In each joint drive of a powered leg, this shaft takes torque from a large chain wheel and passes it to the output chain. Positions run along the shaft from the inner face of the first bearing.
- Bearings: two ball bearings, 10 × 22 × 6 mm, inner faces at 0 and 27 mm. The inner rings are 13.8 mm across outside.
- Output chain: double 25H, pitch 6.35 mm, bush 3.3 mm, inner width 3.1 mm. The strands are centred at 5.0 and 11.4 mm and need nine teeth each, in line.
- Chain wheel: its hub lies from 16.5 to 26.85 mm and has a hexagonal bore, 10.3 mm across flats. It slides on from the far end.
- Worst load: 30 N m, with 3,290 N in the output chain.
- Light grease, little sealing against dust.
- 20 a year.

Nine teeth at this pitch leave a root only 15.2 mm across. A separate sprocket on a 10 mm shaft would have a thin, weak hub, so both tooth rows are cut from the shaft itself. It is turned from 42CrMo4, then the teeth and hexagon are milled. The teeth are hardened against the chain's wear, and the journals are ground to 10.009 mm for a light press in the bearings.

Each row is 2.8 mm wide, to enter the 3.1 mm chain. Between and beside the rows the shaft is 11.2 mm, which gives the first inner ring a 0.6 mm shoulder. The second rests against the hexagon's corners.

The hexagon is 10.24 mm across flats, so the wheel slides on with 0.06 mm of play. It ends at 16.5 mm, where the full round forms the wheel's shoulder. Taken as a 10.24 mm round, it sees 16 × 30 N m / πd³ = 142 MPa in torsion, which leaves this steel room for the chain's bending.

The part in build123d (millimetres):

```python
"""Second shaft. The first bearing's inner face is at Z = -4.5, and positions along the shaft run from there toward -Z."""

import math
from build123d import *

BACK = -36
DECK = 4.5
LEAD_IN = 0.4
JOINT_BEARING, SECOND_BEARING, FIRST_BEARING = (17, 30, 7, 21.2), (10, 22, 6, 13.8), (6, 15, 5, 8.9)  # 6903, 6900, 696
JOURNALS_OVER = (0.012, 0.009, 0.008)
CHAIN_PITCH = 6.35
ROW_PITCH = 6.4
TOOTH_WIDTH, TOOTH_SEAT, TOOTH_TIP, ADDENDUM = 2.8, 1.7, 1.1, 1.6
PINION_TEETH = 9
OUTPUT_ROWS = (-9.5, -9.5 - ROW_PITCH)
PINION_HUB = 11.2
SECOND_HEX = 10.3
HEX_PLAY = 0.06
MIDDLE_HUB_Z = -21


def polar(radius, angle, centre=(0, 0)):
    return centre[0] + radius * math.cos(math.radians(angle)), centre[1] + radius * math.sin(math.radians(angle))


def ring(radius, angles, centre=(0, 0), turn=0):
    return [polar(radius, a + turn, centre) for a in angles]


def spaced(count):
    return [k * 360 / count for k in range(count)]


def spot(point, z=0, turn=0):
    return Pos(point[0], point[1], z) * Rot(0, 0, turn)


def bends(circles):
    """A taut band, anticlockwise round circles: for each, its centre, radius, and the arc's first angle and sweep."""
    headings = []
    for (x0, y0, r0), (x1, y1, r1) in zip(circles, circles[1:] + circles[:1]):
        headings.append(math.degrees(math.atan2(y1 - y0, x1 - x0) + math.asin((r0 - r1) / math.hypot(x1 - x0, y1 - y0))))
    arcs = []
    for k, (x, y, r) in enumerate(circles):
        side = math.copysign(1, r)
        arcs.append(((x, y), abs(r), headings[k - 1] - 90 * side, side * (side * (headings[k] - headings[k - 1]) % 360)))
    return arcs


def band(circles, grow=0):
    """The face inside such a band."""
    if len(circles) == 1:
        return disc(circles[0], 2 * (circles[0][2] + grow))
    arcs = [ring(r, (0, sweep / 2, sweep), centre, first) for centre, r, first, sweep in bends([(x, y, r + grow) for x, y, r in circles])]
    edges = []
    for arc, following in zip(arcs, arcs[1:] + arcs[:1]):
        edges += [Edge.make_three_point_arc(*arc), Edge.make_line(arc[2], following[0])]
    return Face(Wire(edges))


def polygon(points):
    face = Face(Wire.make_polygon(points))
    return face if face.normal_at().Z > 0 else Face(Wire.make_polygon(points[::-1]))


def disc(point, d):
    return Face(Wire.make_circle(d / 2)).moved(spot(point))


def hexagon(flats):
    return polygon(ring(flats / math.sqrt(3), spaced(6)))


def pad(sketch, z0, z1, mode=Mode.ADD, on=Plane.XY):
    """Extrudes one sketch or several between two heights."""
    faces = [f for s in (sketch if isinstance(sketch, list) else [sketch]) for f in s.faces()]
    extrude([f.moved(on.location * Pos(0, 0, min(z0, z1))) for f in faces], amount=abs(z1 - z0), dir=on.z_dir, mode=mode)


def pocket(sketch, z0, z1, on=Plane.XY):
    pad(sketch, z0, z1, Mode.SUBTRACT, on)


def spin(section, mode=Mode.ADD, at=Location()):
    """Revolves a half section of (radius, z)."""
    revolve(Face(Wire.make_polygon([(r, 0, z) for r, z in section])).moved(at), Axis.Z.located(at), mode=mode)


def stepped(top, steps):
    """The outside of a shaft from its top down, through (diameter, lower end), with both ends chamfered."""
    points, z = [], top
    for d, end in steps:
        points += [(d / 2, z), (d / 2, end)]
        z = end
    (r0, _), (r1, _) = points[0], points[-1]
    return [(r0 - LEAD_IN, top), (r0, top - LEAD_IN), *points[1:-1], (r1, z + LEAD_IN), (r1 - LEAD_IN, z)]


def solid(outside):
    return [(0, outside[0][1]), *outside, (0, outside[-1][1])]


def sprocket_radius(teeth):
    return CHAIN_PITCH / 2 / math.sin(math.pi / teeth)


JOINT_JOURNAL, SECOND_JOURNAL, FIRST_JOURNAL = [b[0] + over for b, over in zip((JOINT_BEARING, SECOND_BEARING, FIRST_BEARING), JOURNALS_OVER)]


def tooth_row(z, teeth, hub):
    return [(hub, z + TOOTH_WIDTH / 2), (2 * (sprocket_radius(teeth) + ADDENDUM) + 0.4, z - TOOTH_WIDTH / 2)]


SECOND_SHAFT = stepped(1.3, [(SECOND_JOURNAL, -DECK), *tooth_row(OUTPUT_ROWS[0], PINION_TEETH, PINION_HUB), *tooth_row(OUTPUT_ROWS[1], PINION_TEETH, PINION_HUB),
                             (PINION_HUB, BACK + DECK), (SECOND_JOURNAL, BACK - 1.3)])


def sprocket(teeth):
    """Tooth form for 04C chain, with a gap on +X."""
    r = sprocket_radius(teeth)
    return band([c for a in spaced(teeth) for c in ((*polar(r, a), -TOOTH_SEAT), (*polar(r + ADDENDUM - TOOTH_TIP, a + 180 / teeth), TOOTH_TIP))])


outside = SECOND_SHAFT
flats = SECOND_HEX
hex_from = BACK + DECK
hex_to = MIDDLE_HUB_Z

with BuildPart() as part:
    spin(solid(outside))
    pocket(disc((0, 0), 30) - sprocket(PINION_TEETH), BACK, 0)
    pocket(disc((0, 0), 30) - hexagon(flats - HEX_PLAY), hex_from, hex_to)

result = part.part
```
